This bracket joins the two shoulder drives of a humanoid robot: one in the trunk turns it, and it carries the other, which lifts the arm sideways.

Datum: where both axes cross; x outward, y backward, z up.
- The trunk's drive has its output face at x -58: pilot 20, six M4 threads on 37 (at 0, 45, 135, 180, 225 and 315° from z), two 5 mm pins at y ±18.5. Round it the trunk's cover has an opening 104 tall and 101 from front to back, which must be closed to fingers.
- The arm's drive looks forward, with its output face at y -38. Its nose, from y -37 to -29, is 58 across, with six M4 threads on 68, the first 30° from x. Its body is 76 across and ends at y 39. The arm turns in front of y -38.
- A cover with 84 mm clear inside slips over this drive from behind.
- A 4 mm cable with an 11 mm plug passes the trunk drive's axis.

Peak torque is 100 N m at either drive. 2,000 a year, one shape for both sides.

The two drive faces stand at right angles, so the bracket is a disc and a plate in one piece, milled from 6061-T6.

The disc is 98 across and 7 thick. It takes the trunk drive's screws and fills the cover's opening to a gap of 3 mm above and below and 1.5 mm in front and behind, still closed to fingers. If it were 100 across, only 0.5 mm would be left in front and behind; a moulded cover can be out by as much, and the disc would rub. Its 20 mm bore fits the pilot and lets the plug through.

The plate is 8 thick, as the arm drive's nose asks. It ends in a ring 80 across, which stays inside the 84 mm cover. The arm drive's screws are counterbored, because the arm turns 1 mm in front.

Between ring and disc the plate is 64 tall. The trunk drive's peak twists it there: 100,000 / (0.307 x 64 x 8²) = 80 MPa of shear, about half of what 6061 bears. An 8 mm radius leads into the disc at the plate's back. In front the twist is as high, and a crack could start from a sharp corner: there the radius is 3 mm, for which the arm leaves room. Near the plate's upper and lower edges this radius is trimmed to the disc's rim, or it would stand 2 mm out into the gap to the trunk's cover; the twist is highest at mid-height, where the radius is whole.

The piece is symmetric above and below, so it turns over to fit the other shoulder.

The part in CadQuery (millimetres):

```python
"""Shoulder bracket."""

import math
import cadquery as cq

SHOULDER_X = 185
CLEAR = {2: 2.4, 3: 3.4, 4: 4.5, 5: 5.5, 6: 6.6, 8: 9.0}
COUNTERBORE = {3: 6.1, 4: 7.6, 5: 9.2, 6: 11}
LEAD = 0.4  # lead-in chamfer of seats, pilots and shaft ends
GAP = 1  # between links that turn on each other


def sin(degrees):
    return math.sin(math.radians(degrees))


def cos(degrees):
    return math.cos(math.radians(degrees))


def polar(radius, angles):
    return [(radius * cos(a), radius * sin(a)) for a in angles]


PIN_ANGLES = (90, 270)


class Drive:
    def __init__(self, case, nose, seat, mount, hub, pilot, pin):
        self.case = case  # the reducer's diameter
        self.nose = nose  # pilot that the carrying link takes
        self.seat = seat  # thickness of that link's ring
        self.mount = mount  # thread, bolt circle, angles
        self.hub = hub  # thread, bolt circle, angles
        self.pilot = pilot
        self.pin = pin

    ring_d = property(lambda s: s.case + 4)
    seat_z = property(lambda s: -GAP - s.seat)
    mount_spots = property(lambda s: polar(s.mount[1] / 2, s.mount[2]))
    hub_spots = property(lambda s: polar(s.hub[1] / 2, s.hub[2]))
    pin_spots = property(lambda s: polar(s.hub[1] / 2, PIN_ANGLES))


MEDIUM = Drive(case=76, nose=58, seat=8, mount=(4, 68, tuple(range(30, 360, 60))),
               hub=(4, 37, (0, 45, 135, 180, 225, 315)), pilot=20, pin=5)


def drive_seat(body, drive, plane):
    """What a link needs to carry a drive by its nose; plane is the drive's output face."""
    thread = drive.mount[0]
    front = cq.Plane(plane.origin - plane.zDir * GAP, plane.xDir, plane.zDir)
    back = cq.Plane(plane.origin + plane.zDir * drive.seat_z, plane.xDir, plane.zDir * -1)
    return (
        body.copyWorkplane(cq.Workplane(back))
        .cskHole(drive.nose, drive.nose + 2 * LEAD, 90, depth=drive.seat)
        .copyWorkplane(cq.Workplane(front))
        .pushPoints(drive.mount_spots)
        .cboreHole(CLEAR[thread], COUNTERBORE[thread], thread + 0.3, depth=drive.seat)
    )


def drive_hub(body, drive, plane, thick):
    """What a link needs to sit on a drive's output: pilot and cable way, clocking holes, screw holes."""
    near = cq.Plane(plane.origin, plane.xDir, plane.zDir * -1)
    return (
        body.copyWorkplane(cq.Workplane(near))
        .cskHole(drive.pilot, drive.pilot + 2 * LEAD, 90, depth=thick)
        .pushPoints(drive.hub_spots)
        .hole(CLEAR[drive.hub[0]], thick)
        .pushPoints(drive.pin_spots)
        .hole(drive.pin, thick)
    )


SHOULDER_DISC = 98  # clears the trunk cover's opening by 1.5 to 3
SHOULDER_FILLET = 3  # in front, between plate and disc
SHOULDER_FACE = 127
SHOULDER_REACH = SHOULDER_X - SHOULDER_FACE
SHOULDER_HUB, SHOULDER_FLANGE = cq.Plane((-SHOULDER_REACH, 0, 0), (0, 0, 1), (1, 0, 0)), 7
ARM_FACE = 38
ARM_SEAT = cq.Plane((0, -ARM_FACE, 0), (1, 0, 0), (0, -1, 0))

near, r = -SHOULDER_REACH + SHOULDER_FLANGE, MEDIUM.ring_d / 2
y0, y1, big = -ARM_FACE + GAP, -ARM_FACE + GAP + MEDIUM.seat, SHOULDER_DISC / 2

# plate with its radii towards the disc
plate = (
    cq.Workplane("XY")
    .moveTo(near - 1, y0 - 5)
    .lineTo(near, y0 - 5)
    .lineTo(near, y0 - SHOULDER_FILLET)
    .tangentArcPoint((near + SHOULDER_FILLET, y0), relative=False)
    .lineTo(r + 1, y0)
    .lineTo(r + 1, y1)
    .lineTo(near + 8, y1)
    .tangentArcPoint((near, y1 + 8), relative=False)
    .lineTo(near, y1 + 12)
    .lineTo(near - 1, y1 + 12)
    .close()
    .extrude(r + 1, both=True)
)

# outline of the plate: ring and neck, blended with a radius
half, blend = 32, 8
blend_x = -math.sqrt((r + blend) ** 2 - (half + blend) ** 2)
ring_x, ring_z = blend_x * r / (r + blend), (half + blend) * r / (r + blend)
outline = (
    cq.Workplane("XZ")
    .moveTo(near - 10, -half)
    .lineTo(blend_x, -half)
    .tangentArcPoint((ring_x, -ring_z), relative=False)
    .threePointArc((r, 0), (ring_x, ring_z))
    .tangentArcPoint((blend_x, half), relative=False)
    .lineTo(near - 10, half)
    .close()
    .extrude(big, both=True)
)

# trims the front radius to the disc's rim
trim = (
    cq.Workplane("YZ", origin=(-SHOULDER_REACH, 0, 0))
    .circle(big + 5)
    .circle(big)
    .extrude(SHOULDER_FLANGE + SHOULDER_FILLET)
)
disc = cq.Workplane("YZ", origin=(-SHOULDER_REACH, 0, 0)).circle(big).extrude(SHOULDER_FLANGE)

bracket = plate.intersect(outline).cut(trim).union(disc)
bracket = drive_hub(bracket, MEDIUM, SHOULDER_HUB, SHOULDER_FLANGE)
bracket = drive_seat(bracket, MEDIUM, ARM_SEAT)

result = bracket
```
